The top of a robot vacuum cleaner opens so that its owner can lift out the dirt bin. Datum: the floor midway between the wheels; front −y, mm.
- Recess in the top cover: a triangle with corners of radius 94 about (0,−58) and (±50,32), floor at z 80.3, surrounding surface at z 83.
- Through it stand a camera island, with corners of radius 22.8 about (±16,−77) and (0,−49), and a button surround, 44 x 20, at (0,−126).
- Hinge pins, 2 x 22, lie at x ±57, y 135, z 78.3, behind and under the cover's edge, in forks 15.6 apart. Under the right one the fan's top is at z 60.
- It opens 95 degrees and must survive 10 N at its front edge when open.
- Magnets, 6 x 2, in the cover at (±44,−124), tops at z 76.5, hold it shut; about 3 N at the edge should open it.
- The recess's floor has a slot at each hinge, 15.8 wide and from y 106 to 130, and a pocket 10 across over each magnet. At the front a finger scoop, with its floor at z 77.5, runs in under the lid's edge to y −143.

The hinge line lies behind the recess and under the cover's edge, so a plain tab can't reach it. Two goosenecks dip under that edge and rise to the pins. Each is 15 mm wide and 4.2 mm thick. The push of 10 N at 286 mm puts 1.43 N m on each, or 1,430 / (15 x 4.2² / 6) = 32 MPa, which PC-ABS bears.

The plate in front of each neck wouldn't bear it alone. It is only 2.5 mm thick, and 10 N at 270 mm would put 1,350 / (15 x 2.5² / 6) = 86 MPa on the neck's width, where PC-ABS yields at about 55 MPa. So three ribs run under the plate in front of each neck, 1.5 mm thick at the root, 4 mm deep and 12 mm long. With the plate they have a second moment of 167 mm⁴ and their edges lie 4.2 mm from the neutral axis, so the stress at the neck is 1,350 x 4.2 / 167 = 34 MPa. At the ribs' front ends the plate is bare again, and 10 N at 258 mm puts 1,290 N mm on each side. Over the ribs' length the bending spreads by about 30 degrees to each side, from 15 to 29 mm, so the plate there bears 1,290 / (29 x 2.5² / 6) = 43 MPa, the highest stress left. The ribs mustn't be shorter. They fit in the slots through the recess's floor.

The plate is 2.5 mm thick and lies flush at z 83, 1 mm clear of the recess all round. Its upper edge is rounded by 1.2 mm. The cut-outs clear the camera island by about 0.7 mm and the buttons by 0.6 mm.

Two bosses underneath hold magnets, 2 mm above those in the cover. That gap keeps the opening force low.

Injection moulding suits the shape; two slides form the goosenecks. The gate is on the front edge.

CAD program (CadQuery, mm):

```python
"""Lid."""

import cadquery as cq

WALL = 2.5
DRAFT = 0.6
RUNNING = 0.15
SIDES = (1, -1)  # left, right
TOP = 83
LID_CORNERS = [(0, -58), (50, 32), (-50, 32)]
LID_R = 93
LID_Z = TOP - WALL
HINGE_Y = 135
HINGE_Z = 78.3
HINGE_X = 57
HINGE_PIN = 2
NECK_R = 11.4
NECK_T = 4.2
NECK_W = 15
NECK_FACE = 1.8
RIB_T = 1.5
RIB_H = 4
RIB_L = 12  # in front of the neck; shorter ribs would overload the plate at their ends
RIB_PITCH = 6
MAGNETS = [(44, -124), (-44, -124)]
MAGNET_D = 6
MAGNET_H = 2
EYE_CORNERS = [(-16, -77), (16, -77), (0, -49)]
EYE_CUT_R = 23.5
BUTTON_X = 12
BUTTON_Y = -126
SURROUND_D = 20

HINGE = (HINGE_Y, HINGE_Z)
NECKS = [side * HINGE_X for side in SIDES]

surround_d = SURROUND_D + 2 * 0.6
lid = (
    cq.Workplane("XY", origin=(0, 0, LID_Z))
    .polyline(LID_CORNERS).close().offset2D(LID_R)
    .extrude(WALL)
    .faces(">Z").edges().fillet(1.2)
)
eye = (
    cq.Workplane("XY", origin=(0, 0, LID_Z))
    .polyline(EYE_CORNERS).close().offset2D(EYE_CUT_R)
    .extrude(WALL)
)
surround = (
    cq.Workplane("XY", origin=(0, BUTTON_Y, LID_Z))
    .slot2D(2 * BUTTON_X + surround_d, surround_d)
    .extrude(WALL)
)
lid = lid.cut(eye).cut(surround)

y, z, r, t, face = HINGE_Y, HINGE_Z, NECK_R, NECK_T, HINGE_Y - NECK_FACE
outer, inner = r + t - 0.1, r - 0.1
stem = [(face + t, z - r - 1), (face + t, z), (face, z), (face, z - r + 1), (face - 2, z - r - 1)]
neck = (
    cq.Workplane("YZ", origin=(-NECK_W / 2, 0, 0))
    .moveTo(y - r - t, LID_Z)
    .lineTo(y - r - t, z - 0.1)
    .tangentArcPoint((outer, -outer))
    .lineTo(face + t - 1.5, z - r - t)
    .tangentArcPoint((1.5, 1.5))
    .lineTo(face + t, z - r)
    .lineTo(y - 0.1, z - r)
    .tangentArcPoint((-inner, inner))
    .lineTo(y - r, LID_Z)
    .close()
    .extrude(NECK_W)
    .polyline(stem).close().extrude(NECK_W)
    .moveTo(*HINGE).circle(5 / 2).extrude(NECK_W)
    .moveTo(*HINGE).circle((HINGE_PIN + RUNNING) / 2).cutBlind(NECK_W)
)

front, back = y - r - t - RIB_L, y - r - t + 1
for x in NECKS:
    # these stiffen the plate in front of the neck, and end inside the neck
    ribs = (
        cq.Workplane(cq.Plane((x, (front + back) / 2, LID_Z), (1, 0, 0), (0, 0, -1)))
        .pushPoints([(-RIB_PITCH, 0), (0, 0), (RIB_PITCH, 0)])
        .rect(RIB_T, back - front)
        .extrude(RIB_H, taper=DRAFT)
    )
    lid = lid.union(neck.translate((x, 0, 0))).union(ribs)

magnet_rings = (
    cq.Workplane("XY", origin=(0, 0, LID_Z - MAGNET_H))
    .pushPoints(MAGNETS)
    .circle((MAGNET_D + 2.6) / 2)
    .circle((MAGNET_D + 0.1) / 2)
    .extrude(MAGNET_H)
)
lid = lid.union(magnet_rings)

result = lid
```
